Behind the two lift posts of a turning robot column we want a member that ties the hub to the top bridge and gives the rear cover and the cables something to hold on to.

Coordinates: x from the turning axis towards the arm, y sideways, z from the hub's top.
- Hub: M4 threads at x = −61.5, y = ±11.
- Posts: 12 mm steel, at x = 60 and −48, y = 0, with 338 mm between hub and bridge, screwed fast to both.
- Bridge: rear face at x = −73, M4 threads at y = ±11, z = 342. This height varies by half a millimetre.
- Rear cover: M3 screws from behind at y = 0, z = 38 and 298.
- Cable clips on the front: M3 at (y, z) = (−14, 88), (−14, 168), (13, 188), (−12, 268).
- A driver must reach a screw in front of it at y = 11, z = 14.

The turn drive can twist the bridge with 3.5 N m. The covers' bore is 161 mm. One per robot, 400 robots a year.

Twist of 3.5 N m at 73 mm from the axis is 48 N sideways at the top. A flat strip standing edge-on to that force is stiff where it matters, and sheet steel gives it for one laser cut and one bend.

I make it 36 wide and 3 thick. If it took the whole load alone, the section beside the driver hole would see 48 × 328 / 445 = 35 MPa, and the upright's own bending would move the top about 0.3 mm. The foot is the weak spot: the load would lift one half of it with 48 × 342 / 24 = 684 N, 9.2 mm from the edge of the screw's head. That makes 684 × 9.2 / 27 = 233 MPa, and DC01 may yield at 140. But the posts resist the twist too: by their own torsion the two give 2 × 80 000 × 2036 / 338 = 0.96 million N mm per radian, against 0.98 million at most from the stay. So about half the load reaches the stay, its foot sees at most 118 MPa, and the top moves less than 0.3 mm. Its rear corners lie 78 mm from the axis, inside the cover's 80.5.

The foot is bent forward 17.5 mm onto the hub. At the top, upright slots of 1.5 mm take up the bridge's varying height, so the stay never strains the posts. Cover and clip screws go into M3 threads cut in the sheet. A 6 mm hole passes the driver. Black paint protects the DC01.

The part in FreeCAD (millimetres):

```python
"""Stay. Ties hub and bridge, and carries the rear cover and the cables; z = 0 on the hub.

x = 0 is the upright's front face, 73 behind the turning axis. The constants give the heights of hub, bridge and screws from the bench.
"""

import math

import FreeCAD as App
import Part
from FreeCAD import Vector

LIFT = 270
LOOM_D = 6
HUB_Z = 112
HUB_T = 10
HUB_TOP = HUB_Z + HUB_T
BUMPER_H = 3
BEAM_Z = HUB_TOP + BUMPER_H
BEAM_H = 62
BRIDGE_Z, BRIDGE_T = BEAM_Z + BEAM_H + LIFT + BUMPER_H, 8
BRIDGE_TOP = BRIDGE_Z + BRIDGE_T
DIMPLES_Z = (160, 420)
STAY_X, STAY_W, STAY_T, STAY_FOOT, STAY_PITCH = -73, 36, 3, 17.5, 22
STAY_SCREW_X = STAY_X + 11.5
RISER_CLIPS, CABLE_CLIPS = [(-14, 210), (-14, 290)], [(-12, 390), (13, 310)]  # on the stay, for two cables and for one; the last holds the arm cable's loop
P_CLIP_REACH = 8
LOOM_SCREW = (LOOM_D / 2 + P_CLIP_REACH, 136)
LOOM_ACCESS = 6
CLEAR = {2: 2.4, 2.5: 2.9, 3: 3.4, 4: 4.5, 6: 6.6}
UP = (0, 0, 1)
EAST = (1, 0, 0)


def on(way, level, points):
    """Places on a face that looks along way and lies at level; points are the other two coordinates."""
    k = [abs(v) for v in way].index(1)
    turn = App.Rotation(Vector(0, 0, 1), Vector(*way))
    return [App.Placement(Vector(*p[:k], level, *p[k:]), turn) for p in points]


def drill(shape, places, d, depth):
    tool = Part.makeCylinder(d / 2, depth, Vector(0, 0, -depth))
    return shape.cut([tool.transformed(place.toMatrix()) for place in places])


def bent(foot, top, t, r):
    """The section of a sheet of thickness t, bent at radius r from a foot along x to an upright along z."""
    c = t + r
    m = math.sqrt(0.5)
    a, b = Vector(foot, 0, 0), Vector(r, 0, 0)
    d, e = Vector(-t, 0, c), Vector(-t, 0, top)
    f, g = Vector(0, 0, top), Vector(0, 0, c)
    h, i = Vector(r, 0, t), Vector(foot, 0, t)
    return Part.Face(Part.Wire([
        Part.LineSegment(a, b).toShape(),
        Part.Arc(b, Vector(r - c * m, 0, c - c * m), d).toShape(),
        Part.LineSegment(d, e).toShape(),
        Part.LineSegment(e, f).toShape(),
        Part.LineSegment(f, g).toShape(),
        Part.Arc(g, Vector(r - r * m, 0, c - r * m), h).toShape(),
        Part.LineSegment(h, i).toShape(),
        Part.LineSegment(i, a).toShape(),
    ]))


def slot(x, y, z, length, d, depth):
    """An upright slot along x from (x, y, z), with length between the centres of its ends."""
    r, low, high = d / 2, z - length / 2, z + length / 2
    a, b = Vector(x, y + r, low), Vector(x, y + r, high)
    c, e = Vector(x, y - r, high), Vector(x, y - r, low)
    return Part.Face(Part.Wire([
        Part.LineSegment(a, b).toShape(),
        Part.Arc(b, Vector(x, y, high + r), c).toShape(),
        Part.LineSegment(c, e).toShape(),
        Part.Arc(e, Vector(x, y, low - r), a).toShape(),
    ])).extrude(Vector(depth, 0, 0))


STAY_SCREWS = [(STAY_SCREW_X, side * STAY_PITCH / 2) for side in (-1, 1)]
STAY_TOP_SCREWS = [(side * STAY_PITCH / 2, BRIDGE_T / 2) for side in (-1, 1)]

t, top = STAY_T, BRIDGE_TOP + 2 - HUB_TOP
stay = bent(STAY_FOOT, top, t, t).translated(Vector(0, -STAY_W / 2, 0)).extrude(Vector(0, STAY_W, 0))
stay = drill(stay, on(UP, t, [(x - STAY_X, y) for x, y in STAY_SCREWS]), CLEAR[4], t)
stay = stay.cut([slot(-t, y, BRIDGE_Z - HUB_TOP + z, 1.5, CLEAR[4], t) for y, z in STAY_TOP_SCREWS])
stay = drill(stay, on(EAST, 0, [(0, z - HUB_TOP) for z in DIMPLES_Z] + [(y, z - HUB_TOP) for y, z in RISER_CLIPS + CABLE_CLIPS]), 3, t)
stay = drill(stay, on(EAST, 0, [(LOOM_SCREW[0], LOOM_SCREW[1] - HUB_TOP)]), LOOM_ACCESS, t)

result = stay
Part.show(result)
```
